- Holds the bearings of one driven wheel on a rover's side wall.
- Datum: outer face of the motor flange's 98 mm plate; z runs outward. That flange has a spigot 65.95 mm in diameter and 2 high.
- On the axle, from z 2.1 to 63.1: two sealed ball bearings, 47 mm outside and 9 wide, with a spacer between. Their inner rings are clamped, so the outer rings must float.
- Lip seal 44 × 7 mm on the axle's 35 mm collar. The axle's 48 mm hub flange starts at z 72.1.
- Screws: four M6 on an 82 mm circle at 45°, into the wall; two M4 at radius 41, at 0° and 180°, into the motor flange.
- Beyond z 20 the turning rim leaves 90 mm in diameter.
- Shock: 1,030 N up at z 63, with 824 N sideways 165 mm below the axis.
- Mud and rain. 150 a year.

Both bearings slide into one 47 mm bore, which can't be out of line with itself. The bore runs from z 2.2 to a shoulder at 63.2. Between that shoulder and the motor flange's spigot the outer rings have 0.1 mm at each end, so no screw can load the balls.

The housing is turned from 6061-T6 bar, outside first. Flange face, recess, bearing bore and seal seat then follow in one chucking.

The barrel is 56 mm outside, a wall of 4.5 mm over the bearings. At the flange the shock makes 1,030 × 0.056 + 824 × 0.165 = 194 N m, or 22 MPa. Stiffness and the seal's seat matter more than strength here. A 2 mm bevel eases the corner.

The flange is 98 mm wide and 7 mm thick, with clearance holes for all six screws. The barrel ends at z 71.1, 1 mm short of the turning hub, which leaves mud only a narrow way to the seal.

The part in build123d (millimetres):

```python
"""Bearing housing."""

import math
from build123d import *

BOX_W = 420
CLEAR = {3: 3.4, 4: 4.5, 5: 5.5, 6: 6.6, 8: 9}
CARTRIDGE_D, CARTRIDGE_PILOT, CARTRIDGE_PCD = 98, 66, 82
MOTOR_PLATE_T = 6
SPIGOT_L = 2
FLANGE_T = 7
HOUSING_X = BOX_W / 2 + MOTOR_PLATE_T
HOUSING_D = 56
BEARING_D = 47
BEARING_W = 9
BEARING_SPAN = 52
BEARING_FLOAT = 0.1  # beside each outer ring, so that no screw loads the balls
BEARING_X = HOUSING_X + SPIGOT_L + BEARING_FLOAT
COLLAR_X = BEARING_X + BEARING_SPAN + BEARING_W
COLLAR_L = 9
SEAL_D = 44
HUB_X = COLLAR_X + COLLAR_L
HOUSING_L = HUB_X - 1 - HOUSING_X
HOUSING_SCREWS = [(s * CARTRIDGE_PCD / 2, 0) for s in (-1, 1)]


def sin(angle):
    return math.sin(math.radians(angle))


def cos(angle):
    return math.cos(math.radians(angle))


def ring(pcd, count=4, start=45):
    """Points on a bolt circle."""
    return [(pcd / 2 * cos(start + 360 * k / count), pcd / 2 * sin(start + 360 * k / count)) for k in range(count)]


def chamfered(corners):
    """An outline from corners (r, z) or (r, z, chamfer)."""
    points = []
    for k, corner in enumerate(corners):
        here = Vector(corner[:2])
        for other in (corners[k - 1], corners[(k + 1) % len(corners)])[: len(corner) - 1]:
            point = here + (Vector(other[:2]) - here).normalized() * sum(corner[2:])
            points.append((point.X, point.Y))
    return points


def half_section(corners):
    """The sketch of a turned piece, to revolve about z."""
    with BuildSketch(Plane.XZ) as section:
        Polygon(*chamfered(corners), align=None)
    return section.sketch


RECESS_L, SHOULDER_Z = SPIGOT_L + 0.2, COLLAR_X + BEARING_FLOAT - HOUSING_X
HOUSING_SECTION = [
    (CARTRIDGE_PILOT / 2, 0, 0.4), (CARTRIDGE_D / 2, 0, 0.5), (CARTRIDGE_D / 2, FLANGE_T, 0.5), (HOUSING_D / 2, FLANGE_T, 2), (HOUSING_D / 2, HOUSING_L, 2),
    (SEAL_D / 2, HOUSING_L, 0.6), (SEAL_D / 2, SHOULDER_Z, 0.3), (BEARING_D / 2, SHOULDER_Z), (BEARING_D / 2, RECESS_L, 0.6), (CARTRIDGE_PILOT / 2, RECESS_L),
]

with BuildPart() as part:
    revolve(half_section(HOUSING_SECTION), Axis.Z)
    for spots, size in ((ring(CARTRIDGE_PCD), 6), (HOUSING_SCREWS, 4)):
        with Locations(*spots):
            Hole(CLEAR[size] / 2)

result = part.part
```
